This exit stage of a two-stage air ejector, 3,000 a year, also ties its cartridge together; positions run inward from the head's end face. A cap holds its outer end: 5 mm socket from 3 mm inside, a 45 degree cone to a 4.4 mm throat at 2 mm outside, opening to 5.3 mm at 6.7 mm outside; the head's bore is 5.9 mm from 5.55 mm inward and takes a 4 x 1.2 mm O-ring. Inside, a nozzle plugs in with 3.84 mm from 15 to 17 mm, its 2.3 mm tip at 8.5 mm, and offers two flats 3.9 mm apart with lugs 0.8 mm wide and 4.7 mm across, catching at 21.1 mm, while a rubber sleeve of 3.8 mm with two 2.6 mm wide flaps in line with the flats, tips at 8.8 mm, must shut two suction ports; air thrust is 9.7 N outward.

The piece combines an air passage with two snap joints, so I mould it in PA6, which bends enough for both. Two core slides form the bore and meet where the diffuser begins.

The valve room is 3.8 mm, the sleeve's own size, so the flaps lie against the wall over two 1.8 mm ports at 10.5 mm. A 1.8 mm throat and a diffuser to 2.5 mm follow.

Outside, three ribs of 5.04 mm grip the cap's socket, and a cone takes the thrust. The O-ring's 4.15 mm groove gives 27 % squeeze between 5.7 mm lands, which centre the body in the head.

Two fingers with 0.35 mm barbs reach through the cap's throat. Two latches, 0.55 mm thick, hook over the lugs. They bend by about 0.31 mm at 4.15 mm: 1.5 x 0.55 x 0.31 / 4.15² = 1.5 % strain.

The part in CadQuery (millimetres):

```python
"""Cartridge body."""

import math
import cadquery as cq

CORE_DRAFT, ROOT_R = 0.5, 0.2  # moulded bores and inside corners
CAP_OUT = 9
CAP_THROAT_D = 4.4
CAP_LEDGE = -6.7
CARTRIDGE_D, BODY_END, BODY_SEAM = 5, -2, 17
RIB_D, RIB_W, RIB_ROOT_D, RIB_COUNT = 5.04, 1.1, 3.8, 3
RING_LAND_D, RING_LAND_W = 5.7, 1  # a land on each side backs the O-ring and pilots in the bore
EXIT_RING_Z, EXIT_GROOVE_D, EXIT_GROOVE_W = 6.5, 4.15, 1.6
VALVE_ROOM_D, VALVE_ROOM_Z, MOUTH_D, MOUTH_LEAD = 3.8, 8, 4.3, 0.5
PORT_D = 1.8
SECOND_PORT_Z = 10.5
EXIT_MOUTH_D, EXIT_THROAT_D, EXIT_END_D = 3, 1.8, 2.5
EXIT_THROAT_FROM, EXIT_THROAT_TO = 7, 2.2
CATCH, CATCH_LAND, CATCH_RAMP, CATCH_PLAY = 0.35, 0.1, 0.7, 0.1
FINGER_D, FINGER_GAP, FINGER_W, FINGER_TIP_D = 4.3, 2.8, 2.2, 4.1
FINGER_END = CAP_LEDGE - CATCH_PLAY - CATCH_LAND - CATCH_RAMP
LATCH_GAP, LATCH_T, LATCH_W, LATCH_PAD = 4, 0.55, 2.4, 1.5
LATCH_END, LATCH_LEAD = 22, 0.25
WINDOW_Z, WINDOW_W, WINDOW_H = 21.2, 1.2, 1.2
FLAP_ROOT = 13.6


def drafted(d, length):
    """A cored bore's diameter that much nearer its mouth."""
    return d + 2 * length * math.tan(math.radians(CORE_DRAFT))


def half_section(outline):
    """The sketch that a round piece is revolved from: corners (diameter, z), or (diameter, z, radius) where rounded."""
    corners = [(p[0] / 2, p[1]) for p in outline]
    section = cq.Sketch().polygon(corners + corners[:1])
    for d, z, radius in (p for p in outline if len(p) == 3):
        section.reset().vertices(cq.selectors.NearestToPointSelector((d / 2, z, 0))).fillet(radius)
    return section.reset()


def revolved(section):
    """The round piece of that half section, about the z axis."""
    return cq.Workplane("XZ").placeSketch(section).revolve(360, (0, 0, 0), (0, 1, 0))


def seat_cone(d):
    """The 45 degree cone on which the cartridge sits in the cap, from that diameter in to the throat."""
    return [(d, BODY_END + (d - CAP_THROAT_D) / 2), (CAP_THROAT_D, BODY_END)]


def both_sides(plane, outline):
    """A closed outline on that upright plane, from one half of it: corners (width, z) from one end to the other."""
    corners = [(w / 2, z) for w, z in sorted(outline, key=lambda corner: corner[1])]
    return cq.Workplane(plane).polyline(corners + [(-u, z) for u, z in reversed(corners)]).close()


def body_bore():
    """From the seam to the exhaust: valve room, mouth, mixing throat, diffuser."""
    return [(MOUTH_D, BODY_SEAM), (VALVE_ROOM_D, BODY_SEAM - MOUTH_LEAD), (VALVE_ROOM_D, FLAP_ROOT),
            (drafted(VALVE_ROOM_D, VALVE_ROOM_Z - FLAP_ROOT), VALVE_ROOM_Z, ROOT_R), (EXIT_MOUTH_D, VALVE_ROOM_Z),
            (drafted(EXIT_THROAT_D, EXIT_THROAT_FROM - EXIT_THROAT_TO), EXIT_THROAT_FROM), (EXIT_THROAT_D, EXIT_THROAT_TO), (EXIT_END_D, BODY_END)]


def finger_gap():
    """The room between the fingers, through which the exhaust blows."""
    return both_sides("XZ", [(drafted(FINGER_GAP, BODY_END - FINGER_END), FINGER_END), (FINGER_GAP, BODY_END)])


def latch_gap():
    """The room between the latches; their bevelled tips lead the flaps in, and climb the lugs."""
    tip, bevel = drafted(LATCH_GAP, LATCH_END - BODY_SEAM), LATCH_END - 2 * LATCH_LEAD
    return both_sides("YZ", [(LATCH_GAP, BODY_SEAM), (tip, bevel), (tip + 2 * LATCH_LEAD, LATCH_END)])


groove_from, groove_to = EXIT_RING_Z - EXIT_GROOVE_W / 2, EXIT_RING_Z + EXIT_GROOVE_W / 2
outside = seat_cone(RIB_D)[::-1]
for k in range(RIB_COUNT):
    z = BODY_END + (2 * k + 1) * RIB_W
    outside += [(RIB_D, z), (RIB_ROOT_D, z, ROOT_R), (RIB_ROOT_D, z + RIB_W, ROOT_R), (RIB_D if k < RIB_COUNT - 1 else RING_LAND_D, z + RIB_W)]
outside += [(RING_LAND_D, groove_from), (EXIT_GROOVE_D, groove_from, ROOT_R), (EXIT_GROOVE_D, groove_to, ROOT_R), (RING_LAND_D, groove_to),
            (RING_LAND_D, groove_to + RING_LAND_W), (CARTRIDGE_D, groove_to + RING_LAND_W + MOUTH_LEAD), (CARTRIDGE_D, BODY_SEAM)]
section = half_section(outside + body_bore())
ledge, crest = CAP_LEDGE - CATCH_PLAY, CAP_THROAT_D + 2 * CATCH
barbs = half_section([(0, BODY_END), (FINGER_D, BODY_END), (FINGER_D, ledge), (crest, ledge), (crest, ledge - CATCH_LAND), (FINGER_TIP_D, FINGER_END), (0, FINGER_END)])

fingers = (
    revolved(barbs)
    .intersect(cq.Workplane().box(2 * CARTRIDGE_D, FINGER_W, 2 * CAP_OUT))
    .cut(finger_gap().extrude(FINGER_W, both=True))
)
latches = (
    cq.Workplane("XY", origin=(0, 0, BODY_SEAM - LATCH_PAD))
    .rarray(1, LATCH_GAP + LATCH_T, 1, 2)
    .rect(LATCH_W, LATCH_T)
    .extrude(LATCH_END - BODY_SEAM + LATCH_PAD)
)
window = (
    cq.Workplane("XZ", origin=(0, 0, WINDOW_Z - WINDOW_H / 2))
    .rect(WINDOW_W, WINDOW_H)
    .extrude(CARTRIDGE_D, both=True)
)
second_port = (
    cq.Workplane("XZ", origin=(0, 0, SECOND_PORT_Z))
    .circle(PORT_D / 2)
    .extrude(CARTRIDGE_D, both=True)
)
body = (
    fingers
    .union(revolved(section))
    .union(latches)
    .cut(latch_gap().extrude(LATCH_W, both=True))
    .cut(window)
    .cut(second_port)
)

result = body
```
